One bearing block carries all three shafts of a hand-cranked drum tilter and sits on a 50 mm wide arm.

Positions are measured forward from the crank shaft. All three axes lie 30 mm above the arm.
- Crank shaft at 0 and pinion shaft at 250.8 mm, each in two bushes of 25.4 mm outside diameter.
- Cradle trunnion at 345.8 mm, in two bushes of 44.45 mm.
- Bushes go in from both sides, 22.2 mm deep, and are made 0.06 mm over the outside diameters given here. The crank's run dry; the others need grease from above.
- A brake ring, 58 mm across, rubs on the outer face round the crank shaft.
- The arm has screw holes for M10 at 70.8, 317.8 and 373.8 mm, and ends at 390.8 mm.
- A guard takes M6 screws on top at 90.8 and 300.8 mm, 13 mm in from the outer face. A cover takes two M6 in the rear end, 24 mm apart at shaft height.

The gear teeth load pinion and trunnion with up to 5.7 kN each. The drum adds 1.8 kN on the trunnion. Make 200 a year.

Gear centres and parallel shafts decide this piece, so all three bores go through one solid bar in one set-up. Separate bearings would have to be aligned on every machine.

The bar is cold-drawn S235, 50 × 60 mm and 422 mm long. Its drawn faces need no milling. The 50 mm width matches the arm and leaves 5.6 mm between each pair of bushes, where grease collects. The 60 mm height puts the axes in the middle, leaves 7.8 mm of steel above and below the trunnion's bore, and gives the 58 mm brake ring a full face. The rear end stands 31.2 mm behind the crank shaft for the same reason.

Bores are 25.4 and 44.45 mm, for a press fit. Threaded M6 holes lead grease down to the pinion and trunnion bores only.

The M10 holes in the underside are blind, 21 mm deep, and keep clear of the bores. The guard's and cover's M6 holes are blind too.

The model, in CadQuery:

```python
"""Gear block. x runs forward from its rear end, 31.2 mm behind the crank shaft; z runs up from the arm, and the outer face is at -y.

Places along the arm (1578 to 2000) are measured from a point 1578 mm behind the rear end.
"""

from math import radians, tan
import cadquery as cq

X, Z = cq.Vector(1, 0, 0), cq.Vector(0, 0, 1)
COARSE = {6: 1, 10: 1.5}
INCH = 25.4
SIDES = (-1, 1)


def tapped(at, along, size, thread, depth, point=118):
    """Cutter for a tapped hole: the thread, then the tap drill with its conical point."""
    d = size - COARSE[size]
    tip = d / 2 / tan(radians(point / 2))
    cutter = (
        cq.Workplane("XZ")
        .polyline([
            (0, 0),
            (size / 2, 0),
            (size / 2, thread),
            (d / 2, thread),
            (d / 2, depth),
            (0, depth + tip),
        ])
        .close()
        .revolve(360, (0, 0), (0, 1))
    )
    return cutter.val().moved(cq.Plane(at, normal=along).location)


TUBE_W = 50
ARM_END = 2000
MODULE = 2
PINION_TEETH = 11
GEAR_TEETH = 84
CHAIN_CENTRES = 250.8
BLOCK_H, IDLER_L, GEAR_BLOCK_U = 60, 90, 1578
TRUNNION_U = ARM_END - IDLER_L / 2
PINION_U = TRUNNION_U - MODULE * (PINION_TEETH + GEAR_TEETH) / 2
CRANK_U = PINION_U - CHAIN_CENTRES
SMALL_BORE, LARGE_BORE = 3 / 4 * INCH, 1.5 * INCH  # the trunnions bear 155 N on the crank with the cradle blocked
BUSH_WALL = INCH / 8
IDLER_BOLTS = [TRUNNION_U + 28 * s for s in SIDES]
GEAR_BOLTS = [1680, *IDLER_BOLTS]
GUARD_SCREWS = (1700, 1910)
GUARD_SCREW_IN = 13
COVER_SCREWS = (-12, 12)
COVER_HOLES = [tapped((0, y, BLOCK_H / 2), X, 6, 10, 13) for y in COVER_SCREWS]

GEAR_SHAFTS = [(CRANK_U, SMALL_BORE), (PINION_U, SMALL_BORE), (TRUNNION_U, LARGE_BORE)]

# Grease ways, guard screws and bolt holes
GEAR_BLOCK_HOLES = [
    *[tapped((u - GEAR_BLOCK_U, 0, BLOCK_H), -Z, 6, 8, 20, point=140) for u in (PINION_U, TRUNNION_U)],
    *[tapped((u - GEAR_BLOCK_U, GUARD_SCREW_IN - TUBE_W / 2, BLOCK_H), -Z, 6, 10, 13, point=140) for u in GUARD_SCREWS],
    *[tapped((u - GEAR_BLOCK_U, 0, 0), Z, 10, 17.5, 21, point=140) for u in GEAR_BOLTS],
]

block = cq.Workplane("XY").box(ARM_END - GEAR_BLOCK_U, TUBE_W, BLOCK_H, centered=(False, True, False))

# Bush seats
for u, d in GEAR_SHAFTS:
    seat = (
        cq.Workplane("XZ", origin=(u - GEAR_BLOCK_U, 0, BLOCK_H / 2))
        .circle(d / 2 + BUSH_WALL)
        .extrude(TUBE_W, both=True)
    )
    block = block.cut(seat)

for hole in GEAR_BLOCK_HOLES + COVER_HOLES:
    block = block.cut(hole)

result = block
```
